- A beam that shares an AGV's weight between one driven wheel and one caster, swinging ±2.3° about a pivot.
- Datum: wheel axis; distances forward and up, in the beam's mid-plane.
- Pivot: a 40 mm round boss at 145 forward, 0 up.
- Caster: swivel axis 350 forward, under a 90 mm square pad whose top is 33 up. Load 0.64 kN, trailing 25 mm.
- Gearmotor and axle housing: 50 mm pilot on the datum, four M5 on a 70 mm circle at 45°. Wheel load 0.9 kN, 43 mm outboard.
- Rubber buffers, 20 mm in diameter, end the swing. Their tops are 25 below the datum, at 245 forward and 85 rearward.
- Room: a web stands 10 mm inboard of the mid-plane. The chassis floor is 40 below the datum, open for 44 mm each way from it.
- Indoors, damp. 400 a year.

Everything attaches in one plane, so the beam is a single 12 mm S235 plate, laser-cut. It leaves 4 mm to the web. Only the 50 mm pilot and its screw holes are machined, in one set-up, because they centre the drive. Boss and pad are welded on, then the whole is zinc plated.

The nose steps up to 33 mm to sit on the caster's pad. Just behind the pad it is 29 mm deep, and 636 N x 79 mm over 12 x 29²/6 gives about 30 MPa. The outboard wheel also twists the plate. The hole next to the pivot leaves two strips, each about 19 x 12 mm, and for strips so stubby the factor is 0.23: 900 N x 43 mm over 0.23 x 38 x 12² gives about 31 MPa in shear.

The underside has two flat heels, 20.6 mm below the axis in front and 15.4 mm at the tail. These heights meet the buffers at 2.3° each way. Around the pilot the plate dips to 44 mm below the axis, into the floor's opening. Two 38 mm holes save weight.

The part in CadQuery (millimetres):

```python
"""Side rocker. The axle is at the origin, the caster under the nose; x points forward and y up. z = 0 is a face of the plate, 6 from its mid-plane."""

from math import cos, radians, sin, tan
import cadquery as cq

PLATE = 5
PAN_Z = 30
PAN_TOP = PAN_Z + PLATE
WEB_X = 145
WHEEL_D = 150
AXLE_Z = WHEEL_D / 2
ROCKER_T = 12
PIVOT_X = WEB_X
ROCK = 2.3
BOSS_D = 40
CASTER_X = 350
CASTER_H = 100
PAD_W, PAD_T = 90, 8
NOSE = CASTER_H + PAD_T - AXLE_Z
BUFFER_D = 20
BUFFER_H = 15
BUFFER_FRONT = 245
BUFFER_TAIL = -85
PILOT = 50
MOTOR_PCD = 70


def polar(r, angle):
    return (r * cos(radians(angle)), r * sin(radians(angle)))


def circle_of(pcd, count, start=0, centre=(0, 0)):
    """Places on a bolt circle."""
    return [(centre[0] + x, centre[1] + y) for x, y in (polar(pcd / 2, start + 360 * k / count) for k in range(count))]


MOTOR_SCREWS = circle_of(MOTOR_PCD, 4, 45)


def heel(arm):
    """The height of a rocker's underside, from its pivot, that meets a buffer at the end of the swing."""
    return round(PAN_TOP + BUFFER_H - AXLE_Z + (arm + BUFFER_D / 2) * tan(radians(ROCK)), 1)


front, tail, tip = heel(BUFFER_FRONT - PIVOT_X), heel(PIVOT_X - BUFFER_TAIL), CASTER_X + PAD_W / 2 - 8
outline = [(BUFFER_TAIL - 16, tail), (-50, tail), (-28, -44), (28, -44), (50, -28), (PIVOT_X - 30, -33), (PIVOT_X + 30, -33), (PIVOT_X + 60, front), (264, front), (292, NOSE),
           (tip, NOSE), (tip, NOSE + 14), (280, NOSE + 32), (100, 45), (-28, 45), (-55, 14), (BUFFER_TAIL - 16, 4)]
rocker = (
    cq.Workplane("XY")
    .polyline(outline).close()
    .extrude(ROCKER_T)
    .edges("|Z").fillet(6)
    .faces(">Z").workplane(origin=(0, 0, 0))
    .pushPoints([(0, 0)]).hole(PILOT)
    .pushPoints([(PIVOT_X, 0)]).hole(BOSS_D + 0.2)
    .pushPoints(MOTOR_SCREWS).hole(5.5)
    .pushPoints([(84, 7), (222, 18)]).hole(38)
)

result = rocker
```
